Needed: the rear end cap of a small stepper motor, 30,000 a year. Lengths run back from the stator's rear end; its bore is 26.12 mm and the rotor's air gap 0.06 mm. The rotor's core ends 2 mm inside that bore. Angles run counter-clockwise, seen from the stator.

- Bearing 16 x 5 mm, ending at 4.5 mm, sliding. Behind it a 15.6 mm spring washer needs 2.6 mm and presses with up to 43 N. Radial load 22 N.
- Four M3 tie screws on a 31 mm square, heads 5.6 x 2.4 mm, sunk below the outer face at 9 mm.
- A housing mounts on that face: bore 14 mm, four M2.5 screws reaching in 4 mm at 10.5 mm radius on the diagonals, and a clocking peg 2.4 x 1.2 mm, 16 mm from the axis at 0°.
- Coil ends between a 28.4 mm circle and an octagon 37.6 mm across flats, 5.6 mm high.
- A terminal board ends at 5 mm; at 90° its tab, 10 mm wide, reaches 20.9 mm from the axis. Any metal stays 2 mm behind its joints: four at 17.2 mm radius (33, 58, 122, 147°), and four leads leaving at 90°, 19.5 mm from the axis and within 3.3 mm of centre.
- An 8 mm magnet holder turns through the middle.

Three things must share one axis here: stator, bearing and the housing behind. The 26.1 mm spigot and 16.01 mm pocket are turned in one chucking, and a 13.96 mm pilot, 1.2 mm high, takes the housing. Apart from the turned faces and the drilled holes, the shape can stay as cast, so A380 die-casting suits the volume.

The pocket ends 1.9 mm from the outer face, which gives the washer its 2.6 mm. A 10 mm hole lets the magnet holder through with 1 mm all round.

The cup's floor is 3 mm thick, which would leave only 1 mm to the solder joints. Four dimples and an 11 mm wide notch bring it down to 2 mm there and give the required 2 mm. The notch is also the leads' way out.

Tie screw heads sit in seats 2.6 mm deep, below the face. The M2.5 holes keep 1.2 mm of metal to the bearing pocket. A 2.6 mm hole, 1.5 mm deep, takes the clocking peg.

The part in FreeCAD (millimetres):

```python
"""Rear cap. Its outer face lies at z = 0, and the stator's rear end at z = 9."""

import math
import FreeCAD as App
import Part
from FreeCAD import Vector

FRAME = 42
HALF = FRAME / 2
FRONT_CAP_L = 10
SHEET_T = 0.5
STATOR_SHEETS = 58
STACK_L = STATOR_SHEETS * SHEET_T
REAR_CAP_L = 9
STACK_FRONT = -FRONT_CAP_L
STACK_REAR = STACK_FRONT - STACK_L
MOTOR_REAR = STACK_REAR - REAR_CAP_L
BOLT_SQUARE = 31
TIE_HOLE = 3.4
SHOE_BACK = 14.4
YOKE_IN = 19
LINER_T = 0.92
LINER_PLAY = 0.05
COIL_OUT = YOKE_IN - LINER_T - LINER_PLAY
BEARING_W = 5
FRONT_BEARING, BEARING_SPAN = -9.5, 29
REAR_SHOULDER = FRONT_BEARING - BEARING_SPAN
REAR_BEARING = REAR_SHOULDER - BEARING_W
WAVE_GAP = 2.6
STOCK, OUTSIDE_DRAFT, INSIDE_DRAFT = 0.4, 1, 3
CAP_CORNER, CAP_EDGE_R, COIL_ROOM, CAP_FLOOR, CAP_FILLET = 4, 1.2, 19.2, 3, 1
SPIGOT_D, SPIGOT_H, SPIGOT_RELIEF, HUB_D = 26.1, 1, 0.15, 26.8
POCKET_D = 16.01
LEAD_IN = 0.3
REAR_POCKET = REAR_BEARING - WAVE_GAP - MOTOR_REAR
REAR_HOLE = 10
REAR_PILOT_D, REAR_PILOT_H = 13.96, 1.2
TIE_SEAT_D = 5.9
TIE_SEAT = 2.6
LEAD_NOTCH_W, SOLDER_FLOOR, SOLDER_ROOM_D = 11, 2, 3
BASE_BOLT_R = 10.5
BASE_BOLT_D = 2.5
BASE_BOLT_DEPTH = 6.5
CLOCK_AT = (16, 0)
CLOCK_HOLE = 2.6
CLOCK_DEPTH = 1.5
COIL_PADS = (147, 122, 58, 33)
COIL_PAD_AT = 17.2


def polar(radius, angle):
    return radius * math.cos(math.radians(angle)), radius * math.sin(math.radians(angle))


def row(count, pitch):
    return [(k - (count - 1) / 2) * pitch for k in range(count)]


def grid(width, height):
    return [(x, y) for x in row(2, width) for y in row(2, height)]


def both_sides(half):
    """A whole outline from its upper half."""
    return [(x, -y) for x, y in half] + half[::-1]


def cut_square(half, corner):
    """A square about the axis with its corners cut."""
    right = [(half - corner, -half), (half, corner - half), (half, half - corner), (half - corner, half)]
    return right + [(-x, y) for x, y in right[::-1]]


def outline(points, z, radius):
    """A level wire inside these corners, which are rounded."""
    corners = [Vector(x, y, z) for x, y in points]
    bends = []
    for k, corner in enumerate(corners):
        back = (corners[k - 1] - corner).normalize()
        ahead = (corners[(k + 1) % len(corners)] - corner).normalize()
        half_angle = back.getAngle(ahead) / 2
        reach = radius / math.tan(half_angle)
        inward = (back + ahead).normalize()
        middle = corner + inward * (radius / math.sin(half_angle) - radius)
        bends.append((corner + back * reach, middle, corner + ahead * reach))
    edges = []
    for bend, following in zip(bends, bends[1:] + bends[:1]):
        edges.append(Part.Arc(*bend).toShape())
        edges.append(Part.LineSegment(bend[2], following[0]).toShape())
    return Part.Wire(edges)


def turned(points):
    """A solid of revolution about Z from (radius, height) points."""
    corners = [Vector(x, 0, z) for x, z in points]
    face = Part.Face(Part.makePolygon(corners + corners[:1]))
    return face.revolve(Vector(0, 0, 0), Vector(0, 0, 1), 360)


def octagon(apothem):
    return [polar(apothem / math.cos(math.pi / 8), 22.5 + 45 * k) for k in range(8)]


def slope(length, angle):
    return length * math.tan(math.radians(angle))


def edges_at(part, z):
    return [e for e in part.Edges if abs(e.CenterOfMass.z - z) < 0.001]


TIES = grid(BOLT_SQUARE, BOLT_SQUARE)
BASE_BOLTS = [polar(BASE_BOLT_R, 45 + 90 * k) for k in range(4)]


def cap_casting(length, pilot_d, pilot_h, pocket, hole):
    """A cup for the coil ends round a hub for the bearing, with stock on all that is turned."""
    rim, hub_top = length + STOCK, length + SPIGOT_H + STOCK
    hub_foot = HUB_D / 2 + slope(hub_top - CAP_FLOOR, 2)
    hub = Part.makeCone(hub_foot, HUB_D / 2, hub_top - CAP_FLOOR, Vector(0, 0, CAP_FLOOR))

    draft = slope(rim - CAP_FLOOR, INSIDE_DRAFT)
    room = Part.makeLoft([outline(octagon(COIL_ROOM - draft), CAP_FLOOR, 1.5 - draft),
                          outline(octagon(COIL_ROOM), rim, 1.5)], True, True)
    room = room.cut(hub)
    room = room.makeFillet(CAP_FILLET, edges_at(room, CAP_FLOOR))

    draft = slope(rim + STOCK, OUTSIDE_DRAFT)
    small_corner = CAP_CORNER - draft * (2 - math.sqrt(2))
    cap = Part.makeLoft([outline(cut_square(HALF - draft, small_corner), -STOCK, 2 - draft),
                         outline(cut_square(HALF, CAP_CORNER), rim, 2)], True, True)
    cap = cap.makeFillet(CAP_EDGE_R, edges_at(cap, -STOCK))

    cap = cap.fuse(hub).removeSplitter().cut(room)
    pilot = Part.makeCone(pilot_d / 2 + STOCK, pilot_d / 2 + STOCK + 0.1, pilot_h, Vector(0, 0, -STOCK - pilot_h))
    cap = cap.fuse(pilot).removeSplitter()
    way = Part.makeCone(hole / 2, hole / 2 + 0.2, pocket + pilot_h + 2 * STOCK, Vector(0, 0, -pilot_h - STOCK))
    return cap.cut(way)


def turned_away(length, pilot_d, pilot_h, pocket):
    """What the lathe takes off a cap: face and pilot; rim, spigot and bearing pocket."""
    far, top, pilot, spigot, bore = FRAME, length + SPIGOT_H, pilot_d / 2, SPIGOT_D / 2, POCKET_D / 2
    face_side = [(0, -pilot_h), (pilot - LEAD_IN, -pilot_h), (pilot, LEAD_IN - pilot_h), (pilot, 0), (far, 0), (far, -5), (0, -5)]
    stator_side = [(0, pocket), (bore, pocket), (bore, top - LEAD_IN), (bore + LEAD_IN, top), (spigot - LEAD_IN, top), (spigot, top - LEAD_IN),
                   (spigot, length - SPIGOT_RELIEF), (SHOE_BACK, length - SPIGOT_RELIEF), (COIL_OUT, length), (far, length), (far, top + 5), (0, top + 5)]
    return [turned(face_side), turned(stator_side)]


def rear_cap_casting():
    rim = REAR_CAP_L + STOCK
    cap = cap_casting(REAR_CAP_L, REAR_PILOT_D, REAR_PILOT_H, REAR_POCKET, REAR_HOLE)
    # the leads' notch and four dimples keep the metal 2 mm behind the terminal board at its solder joints
    at, size = (0, HALF + 1), (LEAD_NOTCH_W, 2 * (HALF + 1 - COIL_PAD_AT))
    draft = slope(rim, INSIDE_DRAFT)
    notch = Part.makeLoft([outline(box_outline(at, size), SOLDER_FLOOR, 1),
                           outline(box_outline(at, size, draft), SOLDER_FLOOR + rim, 1 + draft)], True, True)
    cap = cap.cut(notch)
    for turn in COIL_PADS:
        x, y = polar(COIL_PAD_AT, turn)
        cap = cap.cut(Part.makeCone(SOLDER_ROOM_D / 2, SOLDER_ROOM_D / 2 + slope(CAP_FLOOR, INSIDE_DRAFT), CAP_FLOOR, Vector(x, y, SOLDER_FLOOR)))
    for x, y in TIES:
        cap = cap.cut(Part.makeCone(TIE_SEAT_D / 2 + 0.15, TIE_SEAT_D / 2, TIE_SEAT + STOCK, Vector(x, y, -STOCK)))
    return cap


def box_outline(at, size, more=0):
    return [(at[0] + x, at[1] + y) for x, y in both_sides([(-size[0] / 2 - more, size[1] / 2 + more), (size[0] / 2 + more, size[1] / 2 + more)])]


cap = rear_cap_casting()
for chips in turned_away(REAR_CAP_L, REAR_PILOT_D, REAR_PILOT_H, REAR_POCKET):
    cap = cap.cut(chips)
for x, y in TIES:
    cap = cap.cut(Part.makeCylinder(TIE_HOLE / 2, REAR_CAP_L, Vector(x, y, 0)))
for x, y in BASE_BOLTS:
    cap = cap.cut(Part.makeCylinder(BASE_BOLT_D / 2, BASE_BOLT_DEPTH, Vector(x, y, 0)))
cap = cap.cut(Part.makeCylinder(CLOCK_HOLE / 2, CLOCK_DEPTH, Vector(*CLOCK_AT, 0)))

result = cap
Part.show(result)
```
